This is the lower of two parallel links that carry a balancing arm. It joins two crosswise pivot bosses, each 70 mm in diameter and 80 mm long, with their axes 1,380 mm apart. Measured from the head-end axis, a 20 mm hose bundle enters from below at 330 mm, runs inside and leaves downward at 1,170 mm, crossing the wall at 72°; its rubber grommets need 28 mm holes. The link sees up to 10 kN along its length and about 460 N m of twist when the arm is folded. At the bottom of its travel a buffer presses up with 17 kN, 86 mm from the head-end axis. It works indoors, and 150 are needed a year.

Twist and an inside route for the hose both call for a closed tube. A 60 x 60 x 4 mm square tube in S355 is sawn to 1,340 mm and coped to R35 at each end, so that it wraps the bosses for welding.

Twist gives only 460,000 / (2 x 56² x 4) = 18 MPa. The bundle passes through two round 28 mm holes milled in the floor; long slots would open the tube more and weaken it in twist.

The hard case is resting on the buffer. That puts 17 kN x 86 / 1,380 = 1.06 kN across the far end, or about 1,110 N m at the first hole. The section left there sees about 110 MPa in bending, with more at the hole's edge, which is why the tube is S355.

The part in build123d (millimetres):

```python
"""Lower link."""

from build123d import *

TUBE_WALL, TUBE_R = 4, 6
LINK_L = 1380
LINK = 60
LINK_COPE = 20
LINK_BOSS_D = 70
LINK_HOLES = (330, 1170)
LINK_HOLE_D = 28
DOWN = (Align.CENTER, Align.CENTER, Align.MAX)
CUT = Mode.SUBTRACT


def square_tube(size, wall, radius, plane):
    with BuildSketch(plane) as section:
        RectangleRounded(size, size, radius)
        RectangleRounded(size - 2 * wall, size - 2 * wall, radius - wall, mode=CUT)
    return section.sketch


def bored(d, depth):
    """A hole from each current location down its z."""
    Cylinder(d / 2, depth, align=DOWN, mode=CUT)


def facing(point, way):
    """A location at the point, with its z along the way."""
    return Plane(point, z_dir=way).location


holes = LINK_HOLES

with BuildPart() as tube:
    extrude(square_tube(LINK, TUBE_WALL, TUBE_R, Plane.YZ.offset(LINK_COPE)), LINK_L - 2 * LINK_COPE)
    with Locations(facing((0, 0, 0), (0, 1, 0)), facing((LINK_L, 0, 0), (0, 1, 0))):
        Cylinder(LINK_BOSS_D / 2, 2 * LINK, mode=CUT)
    for x in holes:
        with Locations(facing((x, 0, -LINK / 2), (0, 0, -1))):
            bored(LINK_HOLE_D, TUBE_WALL)

result = tube.part
```
